- The sliding upper mast of a floor lamp; it carries the lamp's head and the mains cord inside. Datum: its lower shoulder.
- Below the datum: a 0.5 mm shim with a 10.3 mm bore, then a sleeve tapped 1/8 IP, 14.5 mm deep.
- Above the datum, in order: a stop tube 130 mm long with a 12.2 mm bore; the collar with its bearing, 32 mm in all; 350 mm of free stroke; then the head's foot, tapped 1/8 IP, 14.5 mm deep.
- The bearing's bore is 12.2 mm. An O-ring for a 12 mm shaft rubs on the stem.
- Flat cord to pass: 6.5 x 3.7 mm.
- A soft pad clamps it with 300 N. Carried by the tip of its shade, the lamp bends the upper joint with 12.9 N m.
- 3,000 a year.

The length adds up from the stack: 130 + 32 + 350 = 512 mm between shoulders, plus a 13 mm threaded end each way, 538 in all. Each end stays short of the 14.5 mm of thread it enters, so the shoulders seat first.

It is sawn from hollow C360 brass, turned and threaded at the ends, polished and lacquered. At 12 mm it has 0.2 mm of play in the bearing. The 7 mm bore clears the cord by 0.5 mm and leaves a 2.5 mm wall. Its ends are chamfered for the cord, and the shoulders by 0.2 mm so that they pass the O-ring.

The weak place is the upper thread: 8.95 mm at its root round a 7 mm bore, a section modulus of 44 mm³. There 12,900 / 44 = 293 MPa, against a yield of about 310. That holds on paper only, and needs a test.

The model, in CadQuery:

```python
"""Stem. z runs up from its lower end; the datum, its lower shoulder, is at z = 13."""

import cadquery as cq

IP_D = 10.1
IP_PITCH = 0.94
STUB_L = 13
CORD_BORE = 7
EDGE = 0.4  # broken edges
POLE_TOP = 799
SPIGOT_L = 12
COLLAR_H = 20
STEM_D, STEM_SHOWING = 12, 66
STROKE = 350
LEAD_IN = 0.2  # takes the stem's shoulders through the O-ring
STOP_TUBE_L = 130
KNUCKLE_Z = POLE_TOP + COLLAR_H + STEM_SHOWING
RISE = STROKE - STEM_SHOWING
STOP_TUBE_Z = POLE_TOP - SPIGOT_L - RISE - STOP_TUBE_L
STEM_Z = STOP_TUBE_Z - STUB_L
STEM_L = KNUCKLE_Z + STUB_L - STEM_Z

body = (
    cq.Workplane("XY", origin=(0, 0, STUB_L))
    .circle(STEM_D / 2)
    .extrude(STEM_L - 2 * STUB_L)
    .edges("%CIRCLE")
    .chamfer(LEAD_IN)
)

stem = (
    cq.Workplane("XY")
    .circle(IP_D / 2)
    .extrude(STEM_L)
    .edges("%CIRCLE")
    .chamfer(0.7 * IP_PITCH)
    .union(body)
    .faces(">Z")
    .workplane(origin=(0, 0, STEM_L))
    .hole(CORD_BORE)
    .edges("%CIRCLE")
    .edges(cq.selectors.RadiusNthSelector(0))
    .chamfer(EDGE)
)

result = stem
```
